End cap for an actuator's guide tube, where the push rod comes out. Measure from the rod's axis and the tube's end face.

- Tube outline: a 30.4 mm round, four 8.4 mm corner ribs on a 23.6 mm square, and a keel 18.4 mm wide that reaches 25 mm below the axis. Each rib has a port for a 2.9 mm tapping screw.
- A plastic guide bush, 26 mm across, stands 3 mm out of the tube, with an O-ring in its end. The cap must keep both in.
- The rod is 20 mm and must never touch the cap.
- A rubber buffer, 8 mm across, is glued to the inside 19.2 mm below the axis, and presses on a circuit board in the keel.
- If a limit switch fails, the rod drives the bush against the cap with 2,500 N.
- It is visible, and comes off for repairs. 2,000 a year.

The outline is irregular and every hole runs one way, so the cap is die cast in A380 with all its holes cored. Nothing is machined; it is tumbled and painted.

It repeats the tube's outline, 0.2 mm larger round the ribs, and 2 degrees of draft bring it back to size at the front. Only the keel's underside stands back from the tube's, by 0.2 mm at the tube and 0.4 mm at the front. Of its 6 mm, the inner 3 form a 26.4 mm recess for the bush. The other 3 are a ledge that holds bush and O-ring. In the failure case, 2,500 N shears that ledge over π x 26 x 3 mm, about 10 MPa, and each of the four screws takes 625 N. The screws stand outside the bush, so the cap also bends, and that governs: across its middle, 1,250 N x 4 mm fall on two sections of the ring, each with a modulus of 16 mm³, which makes about 160 MPa at the inner face. That is A380's yield but only half its strength, so the cap may bend slightly, and holds.

The rod's hole narrows from its core's draft to 20.7 mm at the front, so the bush guides the rod and the cap stays clear. Two small pockets core out the keel beside the buffer to 3 mm, leaving the buffer's seat whole and 6 mm thick.

The part in FreeCAD (millimetres):

```python
"""Front cap."""

import math
import FreeCAD as App
import Part
from FreeCAD import Vector

DRAFT_IN = 2.5
DRAFT_CORE = 3.5
GUIDE_D = 30.4
LOBE_PITCH = 23.6
LOBE_D = 8.4
TAPPING_HOLE = 3.2
KEEL_WIDTH = 18.4
KEEL_BOTTOM = -25
BUFFER_Y = -19.2
CAP_H, CAP_RECESS, CAP_HOLE = 6, 3, 21
CAP_POCKET, CAP_POCKET_X = (3.2, 6, 1.2), 5.8  # core out the keel on both sides of the buffer
LINER_D = 26


def bearing_of(a, b):
    return math.degrees(math.atan2(b[1] - a[1], b[0] - a[0]))


LOBES = [(x * LOBE_PITCH / 2, y * LOBE_PITCH / 2) for x in (-1, 1) for y in (-1, 1)]


def outline_wire(arcs, inset, z):
    """The closed outline at height z, drawn in by the inset; lines join arcs that do not touch.

    Each arc is (centre, radius, start, end), counterclockwise around the outline. The angles are those
    of the outward normal, and a hollow arc has a negative radius.
    """
    pieces = []
    for (x, y), radius, start, end in arcs:
        points = []
        for angle in (start, (start + end) / 2, end):
            a = math.radians(angle)
            points.append(Vector(x + (radius - inset) * math.cos(a), y + (radius - inset) * math.sin(a), z))
        pieces.append(points)
    edges = []
    for i, points in enumerate(pieces):
        edges.append(Part.Arc(*points).toShape())
        following = pieces[(i + 1) % len(pieces)][0]
        if points[2].distanceToPoint(following) > 0.001:
            edges.append(Part.LineSegment(points[2], following).toShape())
    return Part.Wire(edges)


def drafted(arcs, height, angle):
    """A block over the outline, from z = 0 up, that narrows by the angle."""
    inset = height * math.tan(math.radians(angle))
    return Part.makeLoft([outline_wire(arcs, 0, 0), outline_wire(arcs, inset, height)], True, True)


def frustum(d, height, draft):
    """A round boss or core pin, d across at z = 0, that narrows by the draft toward z = height."""
    return Part.makeCone(d / 2, d / 2 - height * math.tan(math.radians(draft)), height)


def guide_outline(grow=0):
    """The ribbed tube from outside; grow enlarges it, but draws the keel's underside in."""
    tube = GUIDE_D / 2 + grow
    lobe = LOBE_D / 2 + grow
    side = KEEL_WIDTH / 2 + grow
    bottom = KEEL_BOTTOM - min(grow, -grow)
    corner, blend = 1.5, 0.8

    centre = (0, 0)
    p = LOBE_PITCH / 2
    low, high = (p, -p), (p, p)

    # centres of the blends between keel and lobe, and between lobes and tube
    keel_x = side + blend
    keel_blend = (keel_x, -p - math.sqrt((lobe + blend) ** 2 - (keel_x - p) ** 2))
    d, reach = math.hypot(p, p), tube + blend
    swing = math.acos((reach ** 2 + d ** 2 - (lobe + blend) ** 2) / (2 * reach * d))
    a = math.pi / 4 - swing
    near, far = reach * math.sin(a), reach * math.cos(a)
    low_blend, high_blend, top_blend = (far, -near), (far, near), (near, far)

    right = [
        ((side - corner, bottom + corner), corner, -90, 0),
        (keel_blend, -blend, 0, bearing_of(low, keel_blend)),
        (low, lobe, bearing_of(low, keel_blend), bearing_of(low, low_blend)),
        (low_blend, -blend, bearing_of(low, low_blend), bearing_of(centre, low_blend)),
        (centre, tube, bearing_of(centre, low_blend), bearing_of(centre, high_blend)),
        (high_blend, -blend, bearing_of(centre, high_blend), bearing_of(high, high_blend)),
        (high, lobe, bearing_of(high, high_blend), bearing_of(high, top_blend)),
        (top_blend, -blend, bearing_of(high, top_blend), bearing_of(centre, top_blend)),
    ]
    top = (centre, tube, bearing_of(centre, top_blend), 180 - bearing_of(centre, top_blend))
    left = [((-x, y), r, 180 - end, 180 - start) for (x, y), r, start, end in reversed(right)]
    return right + [top] + left


def rounded_rectangle(length, width, radius):
    """A rectangle about the origin with round corners."""
    x, y = length / 2 - radius, width / 2 - radius
    return [
        ((x, -y), radius, -90, 0),
        ((x, y), radius, 0, 90),
        ((-x, y), radius, 90, 180),
        ((-x, -y), radius, 180, 270),
    ]


cap = drafted(guide_outline(0.2), CAP_H, 2)
cap = cap.cut(frustum(LINER_D + 0.4, CAP_RECESS, DRAFT_IN))
cap = cap.cut(frustum(CAP_HOLE + 0.4, CAP_H, DRAFT_CORE))
for x, y in LOBES:
    cap = cap.cut(frustum(TAPPING_HOLE + 0.7, CAP_H, DRAFT_CORE).translated(Vector(x, y, 0)))
pocket = drafted(rounded_rectangle(*CAP_POCKET), CAP_RECESS, 5)
for x in (-CAP_POCKET_X, CAP_POCKET_X):
    cap = cap.cut(pocket.translated(Vector(x, BUFFER_Y, 0)))

result = cap
Part.show(result)
```
